The last stage of an oil diffusion pump is a single vapour jet that drives gas out of the barrel into the backing pipe, against up to 30 Pa; it is fed at 170 Pa and about 220 °C from inside an aluminium chimney. Radii are from the pump's axis: the chimney's wall lies between 40.5 and 42 mm and has a 20 mm hole facing the pipe, a second chimney stands inside at 31 mm, and the pipe, 26 mm in bore and in line with the hole, opens from the barrel's wall at 59 mm. The nozzle may take up to 9 % of the stack's 1,550 mm² of vapour outlets, and must lift out with its chimney through a round opening of 58 mm radius; 200 a year are wanted.

The feed is at more than five times the backing pressure, 170 against 30 Pa, so the vapour can go on gaining speed beyond a throat. The nozzle therefore runs straight at 13 mm for 5 mm, then widens to 17 mm over the next 12 mm. The throat's 133 mm² is 8.6 % of the outlets.

I turn it from aluminium bar, to weld into the aluminium chimney. The outside is 19.6 mm, an easy fit in the 20 mm hole.

Its inner end lies at 38.5 mm radius. The curved wall comes in to 39.2 mm at the sides of the hole, so the nozzle passes right through it all round. Vapour still has 7.5 mm in which to turn in from beside the second chimney.

The outlet ends at 55.5 mm, short of the pipe. Its corners reach 56.3 mm radius, which leaves 1.7 mm when the stack is lifted out.

The part in build123d (millimetres):

```python
"""Ejector. Its inner end is at z = 0, 38.5 mm from the pump's axis, and z points outward to the backing pipe."""

from build123d import *

WELD_GAP = 0.4
EDGE = 0.4
EJECTOR_D = 20
EJECTOR_L = 17
EJECTOR_BORE = 17
EJECTOR_THROAT = 13


def half_section(*corners):
    """The sketch of a turned piece, from corners (diameter, z) or (diameter, z, chamfer)."""
    with BuildSketch(Plane.XZ) as sketch:
        with BuildLine():
            Polyline([(d / 2, z) for d, z, *_ in corners], close=True)
        make_face()
        for d, z, size in (corner for corner in corners if len(corner) == 3):
            chamfer(sketch.vertices().sort_by_distance((d / 2, z, 0))[0], size)
    return sketch.sketch


d = EJECTOR_D - WELD_GAP
with BuildPart() as part:
    revolve(half_section((EJECTOR_THROAT, 0), (d, 0, EDGE), (d, EJECTOR_L, EDGE), (EJECTOR_BORE, EJECTOR_L), (EJECTOR_THROAT, 5)))

result = part.part
```
